- Button on a phone's charging base; pressing it makes a mislaid handset ring.
- Datum: top of the switch plunger, on the button's axis, heights upward.
- Switch below: plunger 3.5 mm across, 1.6 N, 0.25 mm of travel. It must never be held down at rest.
- Guide above: a round collar with a bore of 11.0 mm at its lower end, opening slightly upward. Its lower face, 13.4 mm across, is 15.0 mm up.
- The base's outer skin around the bore is about 19 to 21 mm up, and slopes.
- The button goes in from below and must not come out at the top.
- Dry rooms, 5 to 40 °C.
- 500,000 a year.

The switch sits some 20 mm below the skin, so the button is a cap with a long stem, moulded in ABS in one piece. The cap is 10.5 mm across at the top and ends 21.5 mm up, which leaves it proud of the sloping skin even when pressed 0.25 mm. It widens by 0.6° of draft and still has nearly 0.2 mm a side in the collar's lower end.

A flange 12.6 mm across overlaps the bore by 0.8 mm a side and keeps the button in. Its upper face is 14.6 mm up, 0.4 mm below the collar. That gap takes the moulding tolerances, so the collar can't push the stem onto the switch. The stem's tip is 2.6 mm across, smaller than the plunger. The cap is hollow around it, with a roof of 1.5 mm, to avoid a thick lump that would sink. The stem itself has widened to 3.0 mm where it joins the roof, twice the roof's thickness, so a shallow sink mark can still show in the middle of the top; a matt texture there will hide most of it.

The model, in OpenSCAD:

```openscad
// Paging key. Rings the handset; it rests on its switch, whose plunger has its top at z = 23

$fn = 96;

RIB_DRAFT = 0.6;
SEAM = 18;
PAGE_D = 10.6;
PAGE_TOP = 44.5;
COLLAR_Z = 38;
PAGE_LASH = 0.4;  // under the collar, so that the switch is never held down
SWITCH_H = 5;

flange = COLLAR_Z - PAGE_LASH;
eps = 0.01;

// Profile of a round post or cored hole, d across at the tip and wider at the root.
module boss(d, root, tip, draft = RIB_DRAFT) {
    r_root = d / 2 + abs(tip - root) * tan(draft);
    polygon([[-r_root, root], [r_root, root], [d / 2, tip], [-d / 2, tip]]);
}

module key_profile() {
    difference() {
        union() {
            // starts inside the collar, which hides its rounded lower corners
            offset(r = 0.6) offset(delta = -0.6)
                boss(PAGE_D - 0.1, flange - 1, PAGE_TOP);
            boss(PAGE_D + 2, flange - 1, flange);
        }
        boss(PAGE_D - 2.6, flange - 1 - eps, PAGE_TOP - 1.5);
    }
    boss(2.6, PAGE_TOP - 1.5 + eps, SEAM + SWITCH_H);
}

module key() {
    rotate_extrude()
        intersection() {
            key_profile();
            translate([0, SEAM]) square([PAGE_D, PAGE_TOP]);
        }
}

key();
```
